A toy robot's drive wheel needs a body between its axle and its rubber tyre, pushed on by a child's hand; 40,000 are wanted a year. From the chassis' flat side a cross-shaped axle, 7.6 mm across with ribs 2.2 mm thick, stands out 10.7 mm, and the tyre, 63 mm in diameter and 27.4 mm wide, starts 2.8 mm from that side; its bore is 45.4 mm when relaxed, with a recess 50.2 mm across and 1.3 mm deep at each face and four half-round grooves of 1.5 mm radius centred on a 46.2 mm circle. Each wheel carries 5.7 N, may see 0.34 N m when it jams, and must not rub on the chassis.

The tyre must neither creep nor come off, and glue would add a step. So the tyre is stretched 3 % over a seat 46.8 mm across, between two lips of 50 mm. Four round ribs on the seat stand 1.2 mm high in its grooves. When the wheel jams, each takes 0.34 / 0.0234 / 4 = 3.6 N.

A boss 11 mm across reaches 2.3 mm behind the wheel. It leaves 0.2 mm to the chassis and is the only part that can touch it. With the hub it makes a cross bore 12.3 mm long, which pinches the axle's ribs by 0.03 mm over just 1.5 mm, so that a hand can push it on.

Five pairs of spokes, 2.2 mm thick at the back and drafted to 1.4 mm where they are tallest, join hub and barrel at the back and grow taller towards the barrel. The rim is moulded in ABS. The seat lies between two lips, so two side cores must form it.

CAD program (CadQuery, mm):

```python
"""Rim. A deep dish along z, open to the outside, with paired spokes at its back. The tyre is stretched between its two lips.
z = 0 is the back of the barrel, 2.5 mm out from the chassis' flat side, and z points away from the chassis."""

import math
import cadquery as cq

DRAFT = 1
AXLE_GRIP, AXLE_LAND = 0.03, 1.5  # a cross bore pinches the ribs of an axle by so much, over this length
LEAD_IN = 0.4
AXLE_D = 7.6  # across the cross
AXLE_RIB = 2.2
LOCK_D = 11
TYRE_WIDTH = 28  # of the barrel; the tyre's faces stand 0.3 inside it at each side
RIM_D, RIM_LIP, RIM_WALL = 50, 1.6, 1.8
RIM_SEAT = 23.4  # radius under the tyre
SPOKE_PAIRS, SPOKE_SPREAD = 5, 13


def lean(height):
    """How far a drafted wall leans over that height."""
    return height * math.tan(math.radians(DRAFT))


def turned(*points):
    """A solid turned about z from its (radius, z) corners."""
    return cq.Workplane("XZ").polyline(points).close().revolve(360, (0, 0, 0), (0, 1, 0))


def cross_bore(length, grip=AXLE_GRIP):
    """Pinches the ribs of an axle on a short land in its middle, and widens to a lead-in at both mouths."""
    across, rib, taper = AXLE_D + 0.1, AXLE_RIB - grip, max(0.13, lean(length / 2))
    half = [(AXLE_LAND / 2, 0, 0), (length / 2 - LEAD_IN, taper, taper), (length / 2, taper + 0.3, taper + 0.6)]  # z, and how much longer and wider the slots are there
    sections = []
    for z, longer, wider in [(-z, *more) for z, *more in half[::-1]] + half:
        a, b = (across + longer) / 2, (rib + wider) / 2
        corners = [(a, b), (b, b), (b, a), (-b, a), (-b, b), (-a, b), (-a, -b), (-b, -b), (-b, -a), (b, -a), (b, -b), (a, -b)]
        sections.append(cq.Wire.makePolygon([cq.Vector(x, y, z) for x, y in corners], close=True))
    return cq.Workplane(obj=cq.Solid.makeLoft(sections, True))


RIM_PARTING = TYRE_WIDTH - RIM_LIP
RIM_HUB, RIM_BOSS = 10, 2.3  # the boss on its back keeps the wheel off the chassis
RIM_KEYS, KEY_D, KEY_R = 4, 3, RIM_SEAT - 0.3  # round ribs on the seat drive the tyre

inside, lip = RIM_SEAT - RIM_WALL, RIM_D / 2
barrel = turned((inside - lean(TYRE_WIDTH), 0), (lip, 0), (lip, RIM_LIP), (RIM_SEAT, RIM_LIP), (RIM_SEAT, RIM_PARTING), (lip, RIM_PARTING), (lip, TYRE_WIDTH), (inside, TYRE_WIDTH))
sweep_line = turned((0, 0), (inside + 0.5, 0), (inside + 0.5, 23), (inside - 1.2, 21), (17.5, 14), (13, 10.5), (6, 9), (0, 9))
rib = (
    cq.Workplane("XY")
    .rect(inside - 3, 2.2)
    .workplane(offset=23)
    .rect(inside - 3 - 2 * lean(23), 2.2 - 2 * lean(23))
    .loft(ruled=True)
)
hub = turned((0, -RIM_BOSS), (LOCK_D / 2 - lean(RIM_BOSS), -RIM_BOSS), (LOCK_D / 2, 0), (13 / 2, 0), (13 / 2 - lean(RIM_HUB), RIM_HUB), (0, RIM_HUB))
bore = cross_bore(RIM_HUB + RIM_BOSS).translate((0, 0, (RIM_HUB - RIM_BOSS) / 2))
keys = (
    cq.Workplane("XY", origin=(0, 0, RIM_LIP / 2))
    .polarArray(KEY_R, 0, 360, RIM_KEYS)
    .circle(KEY_D / 2)
    .extrude(TYRE_WIDTH - RIM_LIP)
    .cut(cq.Workplane("XY").circle(RIM_SEAT - RIM_WALL / 2).extrude(TYRE_WIDTH))
)

spokes = cq.Workplane("XY")
for pair in range(SPOKE_PAIRS):
    for side in (1, -1):
        spoke = (
            rib.translate((inside / 2 - 1.5, side * 1.2, 0))
            .rotate((0, 0, 0), (0, 0, 1), side * SPOKE_SPREAD)
            .translate((4.2, 0, 0))
            .rotate((0, 0, 0), (0, 0, 1), pair * 360 / SPOKE_PAIRS)
        )
        spokes = spokes.union(spoke) if spokes.solids().size() else spoke

result = spokes.intersect(sweep_line).union(barrel).union(hub).union(keys).cut(bore)
```
